The customer's chamber valve bolts to a vacuum pump through this short neck, which becomes one piece with the pump's aluminium crown.

- The top is an ISO-K63 flange for claw clamps or a retaining ring, its face 25 mm above the crown's outer surface (the datum).
- The crown has a Ø72 mm through-hole and is 8 mm thick there. On the vacuum side it is recessed round the hole, and a flat screen lies 10 mm below the datum.
- Gas enters at 150 m³/h or more; pressure inside falls below 10⁻³ mbar. The joint must be leak-tight and trap no gas on the vacuum side.
- It carries a valve and line of 10 kg, and atmospheric pressure on a closed valve.
- Yearly need: 500.

Made separately, the neck is a small turned part, and the housing's billet need not be tall enough to include it. I turn it from 6061 tube, which welds to the aluminium crown.

A Ø71.9 spigot drops 8 mm through the crown and ends flush with the recess. There it is welded all round from the vacuum side, so the fit's narrow gap is open to air and cannot hold gas that bleeds into the vacuum.

A Ø76 shoulder rests on the crown, sets the height and takes the load. Over the Ø72 hole, atmosphere presses with 0.1 × 4,070 = 407 N, and the valve adds 98 N. On 465 mm² of shoulder that is 1.1 MPa.

The Ø66 bore leaves a 3 mm wall in the spigot and 5 mm above it. The flange follows ISO-K63: 12 mm thick, a Ø70 recess for the centring ring, a groove behind for the claws and one in the rim for a retaining ring.

CAD program (FreeCAD, mm):

```python
"""Inlet neck. ISO-K63 stub, welded into the crown from the vacuum side."""

import FreeCAD as App
import Part
from FreeCAD import Vector

Z_INLET = 387
ISO_OD, ISO_T, ISO_RECESS, ISO_RECESS_DEEP = 95, 12, 70, 4.5  # ISO-K63
CLAW_GROOVE, CLAW_DEEP = (ISO_OD / 2 - 7.5, ISO_OD / 2 - 2.5), 2  # ISO-K63
RIM_GROOVE = 1.5, 7.5  # ISO-K63, for the retaining ring: radius, and depth under the face
INLET_BORE = 66
NECK_D = 76
NECK_SPIGOT = 72
WELD_SUNK = 2
Z_DISH = 362
Z_ROOF = 352


def cylinder(radius, low, high):
    """A cylinder on the Z axis between two z."""
    return Part.makeCylinder(radius, high - low, Vector(0, 0, low))


def rim(shape, z):
    """The outer edge of the flange at z."""
    return [e for e in shape.Edges
            if isinstance(e.Curve, Part.Circle)
            and abs(e.Curve.Radius - ISO_OD / 2) < 1e-4
            and abs(e.Curve.Center.z - z) < 1e-4]


top, end = Z_INLET - Z_DISH, Z_ROOF + WELD_SUNK - Z_DISH
spigot, back, recess = NECK_SPIGOT / 2 - 0.05, top - ISO_T, top - ISO_RECESS_DEEP

neck = cylinder(spigot, end, 0).multiFuse([
    cylinder(NECK_D / 2, 0, back),
    cylinder(ISO_OD / 2, back, top),
]).removeSplitter()
neck = neck.cut(cylinder(INLET_BORE / 2, end - 1, top + 1))
neck = neck.cut(cylinder(ISO_RECESS / 2, recess, top + 1))
neck = neck.makeFillet(0.5, rim(neck, back))
neck = neck.makeFillet(1, rim(neck, top))

claw_groove = cylinder(CLAW_GROOVE[1], back, back + CLAW_DEEP).cut(
    cylinder(CLAW_GROOVE[0], back - 1, back + CLAW_DEEP + 1))
neck = neck.cut(claw_groove)
neck = neck.cut(Part.makeTorus(ISO_OD / 2, RIM_GROOVE[0], Vector(0, 0, top - RIM_GROOVE[1])))

result = neck
Part.show(result)
```
